At the tail of a survey drone, a folding propeller is clamped to the motor's shaft by a slit collet. This part is the pointed cap behind the propeller, and it is also the nut that draws the collet tight.

Datum: the hub's flat rear face; positive is aft, in mm.
- Hub: 35 across, with a raised register 30.9 across and 1.2 high that ends at the datum.
- Propeller's yoke: a bar 14 wide and 8 thick across the hub, from 0 to 8, reaching past the cap on both sides.
- Collet: M8 x 1.25, threaded from 6.5 to its end at 20.
- Tightening torque: 4 N m, with only the hub to hold against.
- 9,000 rpm, anticlockwise seen from behind; motor torque up to 0.55 N m.
- 60 a year.

A smooth cone gives no grip for 4 N m, so the yoke serves as the spanner. A notch 14.4 mm wide and 9 deep sits astride it, and cap and propeller turn onto the thread as one. The yoke slides on the hub at a mean radius of about 9 mm, further out than a plain M8 nut's face. With a friction of 0.15, the thread's pitch takes 0.2 N mm per newton of clamping, its friction 0.62 and the yoke's 0.15 x 9 = 1.35, so that torque gives about 4,000 / 2.17 = 1,800 N. Friction on the hub then carries 0.15 x 1,800 x 0.009 = 2.4 N m, over four times the motor's 0.55.

The notch's floor must be the only seat. The rim therefore stands 0.2 mm clear of the hub, and a 31 mm bore over the register centres it.

The M8 thread is 14.5 mm long, of which about 11 engage. The blind bore leaves some 2.6 mm of wall at its end, so the point stays closed. The cone is 34.8 mm across and about 36 long.

It is round and must run true, so it is turned from aluminium 6061-T6 bar. Only the notch is milled.

The model, in FreeCAD:

```python
"""Spinner. z runs aft from its rim, which lies 1 mm ahead of the hub's rear face. It is the propeller's nut. Its notch sits astride the yoke, and the two are turned onto the collet's thread as one while the hub is held; the propeller's drag tightens it."""

import math
import FreeCAD as App
import Part
from FreeCAD import Vector

HUB_STEP = 1.2
SPINNER_D = 36
REGISTER_D = 31
YOKE_T = 8
YOKE_W = 14
COLLET_D = 8
SPINNER, SPINNER_NOSE = [(17.4, 0), (10, 18), (0, 37)], 0.8  # radius and height of three points on its flank; the radius of its point
SPINNER_GAP = 0.2  # its rim stands clear of the hub, so that it bears on the yoke alone
SPINNER_NOTCH, SPINNER_NOTCH_W = HUB_STEP + YOKE_T - SPINNER_GAP, YOKE_W + 0.4
SPINNER_ROOM = [(REGISTER_D / 2, 0), (REGISTER_D / 2, 1.4), (12, SPINNER_NOTCH - 0.5)]
SPINNER_THREAD, SPINNER_BORE_L, SPINNER_LEAD, TAP_DRILL = 23.5, 25.5, 0.3, 6.8  # from its base to the ends of its M8 thread and of the hole; the thread's chamfer and core


def spinner_outline():
    """Half of the cone, from its base to its point."""
    rim, middle, tip = [Vector(x, 0, z) for x, z in SPINNER]
    flank = Part.Circle(rim, middle, tip)
    c, radius = flank.Center, flank.Radius

    # the round of the point is centred on the axis and touches the flank from inside
    reach = radius - SPINNER_NOSE
    nose = Vector(0, 0, c.z + math.sqrt(reach**2 - c.x**2))
    touch = c + (nose - c) * (radius / reach)
    top = nose + Vector(0, 0, SPINNER_NOSE)
    half_angle = math.atan2(touch.x - nose.x, touch.z - nose.z) / 2
    between = nose + Vector(math.sin(half_angle), 0, math.cos(half_angle)) * SPINNER_NOSE

    base = Vector(0, 0, 0)
    return Part.Face(Part.Wire([
        Part.LineSegment(base, rim).toShape(),
        Part.Arc(rim, middle, touch).toShape(),
        Part.Arc(touch, between, top).toShape(),
        Part.LineSegment(top, base).toShape(),
    ]))


r, floor = COLLET_D / 2, SPINNER_ROOM[-1][1]
room = [(0, 0), *SPINNER_ROOM, (r + SPINNER_LEAD + SPINNER_NOTCH - floor, floor), (r, SPINNER_NOTCH + SPINNER_LEAD), (r, SPINNER_THREAD), (TAP_DRILL / 2, SPINNER_THREAD),
        (TAP_DRILL / 2, SPINNER_BORE_L), (0, SPINNER_BORE_L + TAP_DRILL / 2 * math.tan(math.radians(20))), (0, 0)]
room = Part.Face(Part.makePolygon([Vector(x, 0, z) for x, z in room]))

spinner = spinner_outline().revolve(Vector(0, 0, 0), Vector(0, 0, 1), 360)
spinner = spinner.cut(room.revolve(Vector(0, 0, 0), Vector(0, 0, 1), 360))
notch = Part.makeBox(2 * SPINNER_D, SPINNER_NOTCH_W, SPINNER_NOTCH, Vector(-SPINNER_D, -SPINNER_NOTCH_W / 2, 0))
spinner = spinner.cut(notch)

result = spinner
Part.show(result)
```
